- Job: the axle on which a pedal's treadle turns 4° against its base, 100,000 times.
- It passes through both sides of the treadle and the base's walls between them, all with 4.25 mm holes.
- Datum: the treadle's right outer bearing face. The left bearing face is 77.2 mm away.
- It goes in from the right. A DIN 6799 retaining clip, size 3.2 (0.6 mm thick, about 7 mm across), holds it on the left.
- The treadle must stay free to turn, with little side play.
- A foot landing to one side can put 300 N across one end.
- Room: up to 4 mm to the right of the datum and 81 mm to its left; the right face has a round flat 7.6 mm across, which runs out about 2 mm ahead of the axis.
- Water and grit get in. Yearly need: 20,000.

With 300 N across one end, a 4 mm pin sees 300 / 12.6 = 24 MPa in shear, which is little for steel. In the 4.25 mm holes it has 0.25 mm of play, enough to turn with some grit about.

I cold head it from C10C steel and plate it with 8 µm of zinc against water. The domed head is 6.5 mm across and 2 mm high, so it fits the 7.6 mm flat and is easily formed from 4 mm wire.

The clip's groove is rolled to 3.2 mm diameter and 0.65 mm width. It starts 77.7 mm from the head's underside, which leaves 0.5 mm of end play over the 77.2 mm between the bearing faces. Another 1.35 mm of pin beyond the groove backs the clip. A 0.3 mm chamfer helps the tip through four holes in a row.

CAD program (FreeCAD, mm):

```python
"""Hinge pin."""

import FreeCAD as App
import Part
from FreeCAD import Vector

PIN_D = 4
PIN_HEAD_D = 6.5
PIN_HEAD_H = 2
SPOT_X = 38.6
CLIP_GROOVE = 3.2
GROOVE_W = 0.65
END_PLAY = 0.5
GROOVE_Z = -2 * SPOT_X - END_PLAY
PIN_TIP = GROOVE_Z - 2

head = Part.makeCylinder(PIN_HEAD_D / 2, PIN_HEAD_H)
top_edge = max(head.Edges, key=lambda e: e.CenterOfMass.z)
head = head.makeFillet(PIN_HEAD_H - 0.3, [top_edge])

shank = Part.makeCylinder(PIN_D / 2, -PIN_TIP, Vector(0, 0, PIN_TIP))
tip_edge = min(shank.Edges, key=lambda e: e.CenterOfMass.z)
shank = shank.makeChamfer(0.3, [tip_edge])

groove_base = Vector(0, 0, GROOVE_Z - GROOVE_W)
groove = Part.makeCylinder(PIN_D, GROOVE_W, groove_base).cut(
    Part.makeCylinder(CLIP_GROOVE / 2, GROOVE_W, groove_base)
)

result = head.fuse(shank).cut(groove).removeSplitter()
Part.show(result)
```
